- Job: the block of an oil filter wrench that bears on the can, carries the turning handle spindle and guides both legs of a steel band.
- Datum: the face where a thrust washer (15.5 mm outside, 12.5 mm bore) bears; distances run toward the can.
- Spindle journal: 11.92 mm, ending at 13.8 mm; it must not touch the can.
- Snap ring on the journal: 1 mm wire, 13 mm outside, near side at 12.0 mm. It is pushed on from the can side, swelling to 13.9 mm.
- Band: 14.3 x 0.3 mm, springs back from 1,350 MPa. Its legs come from a nut, 13.9 mm either side of the axis, and spread round the can.
- Cans: 65 to 105 mm, oily.
- Loads: 1,250 N along the axis, 2,000 N at worst; 150 N sideways on the spindle, 115 mm behind the datum.
- Room: 40 mm along the can's axis.
- Mass counts, as the tool is held in one hand.
- 10,000 a year.

Two curved passages and a bearing in one small block call for die casting at this number; A380 aluminium keeps it light. The die opens along the bore, so the windows widen toward the can with 2° of draft.

The bore is reamed to 12 mm over 11.5 mm, which leaves the snap ring 0.5 mm of play. The side pull makes about 18 Nm about the bearing's middle, or some 70 MPa at its edges. A 14.6 mm recess lets the swollen ring through.

Each window's outer wall is an arc of 34 mm radius, which bends the band to 840 MPa, well inside its limit. The windows are 16 mm high at the back, so the band lies flat between the corner radii.

The can sits in a 12° vee with its floor at 14.5 mm, 0.7 mm beyond the spindle's end. Cans of the whole range touch on the two toothed lands, which bite through oil.

CAD program (FreeCAD, mm):

```python
"""Saddle. A horned block that bears on the can; its hub stands proud of the cheeks, and ends in a boss on the back.

x = 0 is the block's back; the thrust washer's face, the brief's datum, is the boss's end at x = 1, and the can lies toward -x.
"""

import FreeCAD as App
import Part
from FreeCAD import Vector
from math import cos, radians, sin, tan

OVERCUT = 0.1
DRAFT, CORE_DRAFT, CAST_R = tan(radians(1)), tan(radians(2)), 0.8
LEAD_IN = 0.3  # at the reamed bore
BACK_W, HORN_ANGLE, WAIST = 38, 23, 13.5
HOLLOW_R = 68  # over the largest can's radius, so that the horns don't pinch the band
VEE_ANGLE, VEE_ROOT_R = 12, 25  # every can seats on two lands, and clears the hollow's middle
TEETH, TOOTH_PITCH, TOOTH_H = 5, 1.2, 0.3  # on each land; they bite, so that a pull on the knob rocks the saddle and tightens the band
SADDLE_L = 21  # the horns end in a narrow land
SADDLE_T = 20
BEVEL_R, BEVEL_W, BEVEL_H = 90, 3.5, 1.4
HUB_D, BOSS_D, HUB_PROUD = 23, 21, 1
BEARING_D, BEARING_L, RECESS_D = 12, 11.5, 14.6
WEB_W, WEB_ANGLE, WINDOW_T = 24, 3, 16
GUIDES_APART, GUIDE_ANGLE, GUIDE_R, GUIDE_SWEEP = 34, 6, 34, 45

ORIGIN, X, Y, Z = Vector(0, 0, 0), Vector(1, 0, 0), Vector(0, 1, 0), Vector(0, 0, 1)


def polygon(points):
    return Part.Face(Part.makePolygon(points + points[:1]))


def turned(profile):
    """A solid of revolution about the x axis, from (x, radius) points."""
    return polygon([Vector(x, r, 0) for x, r in profile]).revolve(ORIGIN, X, 360)


def edges_at(shape, x):
    """The edges that lie in the plane at that x."""
    return [edge for edge in shape.Edges if all(abs(v.X - x) < 1e-4 for v in edge.Vertexes)]


def flare(plan, thickness, draft):
    """A block of that plan, with rounded edges, that thickens from the saddle's back toward the horns."""
    back, front = thickness / 2, thickness / 2 + SADDLE_L * draft
    side = polygon([
        Vector(0, -BACK_W, -back),
        Vector(0, -BACK_W, back),
        Vector(-SADDLE_L, -BACK_W, front),
        Vector(-SADDLE_L, -BACK_W, -front),
    ]).extrude(Y * (2 * BACK_W))
    block = plan.extrude(Z * (2 * thickness)).translated(Z * -thickness).common(side)
    return block.makeFillet(CAST_R, [edge for edge in block.Edges if edge.BoundBox.XLength > 1])


def horned_block():
    back = BACK_W / 2
    front = back + SADDLE_L * tan(radians(HORN_ANGLE))
    plan = polygon([
        Vector(0, -back, 0),
        Vector(0, back, 0),
        Vector(-SADDLE_L, front, 0),
        Vector(-SADDLE_L, -front, 0),
    ])
    return flare(plan, SADDLE_T, DRAFT)


def window():
    """The way for one leg of the band. Its outer wall is one long arc, round which the taut band bends without kinking."""

    def guide(sweep):
        start = radians(270 - GUIDE_ANGLE)
        end = start - radians(sweep)
        return Vector(GUIDE_R * (cos(end) - cos(start)), GUIDES_APART / 2 + GUIDE_R * (sin(end) - sin(start)), 0)

    front = guide(GUIDE_SWEEP).x
    wall = Part.Arc(guide(0), guide(GUIDE_SWEEP / 2), guide(GUIDE_SWEEP)).toShape()
    web = Part.makePolygon([
        guide(GUIDE_SWEEP),
        Vector(front, WEB_W / 2 + front * tan(radians(WEB_ANGLE)), 0),
        Vector(0, WEB_W / 2, 0),
        guide(0),
    ])
    return flare(Part.Face(Part.Wire([wall] + web.Edges)), WINDOW_T, CORE_DRAFT)


def hollow():
    """The room for the can, a shallow toothed vee that curves on into the horns, and the bevels that widen along both cheeks."""
    cheek = SADDLE_T / 2 + SADDLE_L * DRAFT
    axis = Vector(-WAIST - BEVEL_R - OVERCUT, 0, 0)
    bevel = polygon([
        axis + Vector(0, 0, cheek - BEVEL_H),
        axis + Vector(BEVEL_R - BEVEL_W, 0, cheek - BEVEL_H),
        axis + Vector(BEVEL_R, 0, cheek),
        axis + Vector(BEVEL_R, 0, cheek + SADDLE_T),
        axis + Vector(0, 0, cheek + SADDLE_T),
    ]).revolve(axis, Z, 360)

    def root(angle):
        return Vector(-WAIST - VEE_ROOT_R * (1 - cos(radians(angle))), VEE_ROOT_R * sin(radians(angle)), 0)

    land_angle = radians(90 + VEE_ANGLE)
    along = Vector(cos(land_angle), sin(land_angle), 0)
    proud = Vector(-along.y, along.x, 0)
    start = root(VEE_ANGLE)
    land = [start]
    for tooth in range(TEETH):
        middle = start + along * ((tooth + 0.5) * TOOTH_PITCH)
        land += [middle - along * TOOTH_H, middle + proud * TOOTH_H, middle + along * TOOTH_H]
    land.append(start + along * (TEETH * TOOTH_PITCH))

    centre = land[-1] + proud * HOLLOW_R

    def horn(angle):
        return centre + Vector(HOLLOW_R * cos(radians(angle)), HOLLOW_R * sin(radians(angle)), 0)

    end = horn(90)
    middle_arc = Part.Arc(root(-VEE_ANGLE), root(0), root(VEE_ANGLE)).toShape()
    horn_arc = Part.Arc(land[-1], horn((VEE_ANGLE + 90) / 2), end).toShape()
    flank = Part.makePolygon(land).Edges + [horn_arc]
    far_side = Part.makeLine(end, Vector(end.x, -end.y, 0))
    other_flank = [edge.mirror(ORIGIN, Y) for edge in reversed(flank)]

    vee = Part.Face(Part.Wire([middle_arc] + flank + [far_side] + other_flank))
    vee = vee.extrude(Z * (2 * (cheek + SADDLE_T))).translated(Z * (-cheek - SADDLE_T))
    return vee.multiFuse([bevel, bevel.mirror(ORIGIN, Z)])


hub = turned([
    (-SADDLE_L, 0),
    (-SADDLE_L, HUB_D / 2 + SADDLE_L * DRAFT),
    (0, HUB_D / 2),
    (0, 0),
])
recess_l = SADDLE_L + HUB_PROUD - BEARING_L
recess = turned([
    (-SADDLE_L, 0),
    (-SADDLE_L, RECESS_D / 2 + recess_l * 2 * CORE_DRAFT),
    (-SADDLE_L + recess_l, RECESS_D / 2),
    (-SADDLE_L + recess_l, 0),
])

saddle = horned_block().fuse(hub).cut(recess).cut(hollow())
leg = window()
saddle = saddle.cut(leg).cut(leg.mirror(ORIGIN, Y)).removeSplitter()

rims = edges_at(saddle, -SADDLE_L + recess_l) + edges_at(saddle, 0)
saddle = saddle.makeFillet(CAST_R, rims)

boss = Part.makeCylinder(BOSS_D / 2, HUB_PROUD, ORIGIN, X)
boss = boss.makeFillet(CAST_R, edges_at(boss, HUB_PROUD))

bore = turned([
    (-SADDLE_L, 0),
    (-SADDLE_L, BEARING_D / 2),
    (HUB_PROUD - LEAD_IN, BEARING_D / 2),
    (HUB_PROUD, BEARING_D / 2 + LEAD_IN),
    (HUB_PROUD, 0),
])

result = saddle.fuse(boss).cut(bore)
Part.show(result)
```
